Where a wafer pod's clear cover is screwed to its base ring, the joint must keep dirty air out for years. The ring has a groove 5.9 mm wide and 1.6 mm deep. Its middle line is a 209.5 x 198 mm rectangle with the corners cut off 18.7 mm along each side and rounded to 5.25 mm. The cover's flat plastic flange, 3 mm thick, closes the groove completely. Only four M4 screws hold it, at (±107, ±98) mm from the centre, so the flange must not be bowed up between them. The joint is washed and dried at 60 °C.

With screws about 200 mm apart, the seal's own push is what would bow the flange, so it has to be soft over its whole travel. A solid cord would be stiff. I use a bridge: two legs 1 mm wide, a web 0.6 mm thick between them and a 1.2 mm wide bead on top.

The bead stands 2.1 mm high in the 1.6 mm groove, so the flange pushes it down 0.5 mm, or 24%. There is 0.9 mm of hollow under the web for it to bend into. The legs are 1.5 mm high and stay just below the flange, which therefore rests on the ring and not on rubber.

At 5.5 mm wide the seal drops into the groove with 0.2 mm on each side, and the closed joint keeps it there.

Silicone of 40 Shore A suits the washing and the drying heat. It is compression moulded, with the flash line away from the bead, and post-cured.

CAD program (FreeCAD, mm):

```python
"""Dome seal."""

from math import sqrt

import FreeCAD as App
import Part
from FreeCAD import Vector

DOME_X, DOME_Y, DOME_BEVEL = 207, 195.5, 18
BEVEL_R = 4
SEAL_OUT, SEAL_W = 4, 5.5
SEAL_LEG, SEAL_BEAD = 1, 1.2
SEAL_T = 1.5
SEAL_WEB = 0.6
SEAL_H = 2.1


def octagon(grow, radius, height):
    """The dome's outline at its foot, grown all round."""
    x, y = DOME_X / 2 + grow, DOME_Y / 2 + grow
    bevel = DOME_BEVEL + grow * (2 - sqrt(2))
    points = [
        Vector(x, y - bevel, 0),
        Vector(x - bevel, y, 0),
        Vector(bevel - x, y, 0),
        Vector(-x, y - bevel, 0),
        Vector(-x, bevel - y, 0),
        Vector(bevel - x, -y, 0),
        Vector(x - bevel, -y, 0),
        Vector(x, bevel - y, 0),
    ]
    outline = Part.Face(Part.makePolygon(points + points[:1]))
    solid = outline.extrude(Vector(0, 0, height))
    corners = [e for e in solid.Edges if e.BoundBox.ZLength > height / 2]
    return solid.makeFillet(radius + grow, corners)


def seal_band(width, height):
    """A band along the line on which the dome seals to the base frame."""
    middle = SEAL_OUT - SEAL_W / 2
    outer = octagon(middle + width / 2, BEVEL_R, height)
    return outer.cut(octagon(middle - width / 2, BEVEL_R, height))


width = SEAL_W
top = SEAL_T
web = SEAL_WEB
height = SEAL_H

bead = seal_band(SEAL_BEAD, height)
bead_top = [e for e in bead.Edges if e.CenterOfMass.z > height - 0.01]
bead = bead.makeFillet(SEAL_BEAD / 3, bead_top)

seal = seal_band(width, top).fuse(bead).removeSplitter()
seal = seal.cut(seal_band(width - 2 * SEAL_LEG, top - web))

result = seal.removeSplitter()
Part.show(result)
```
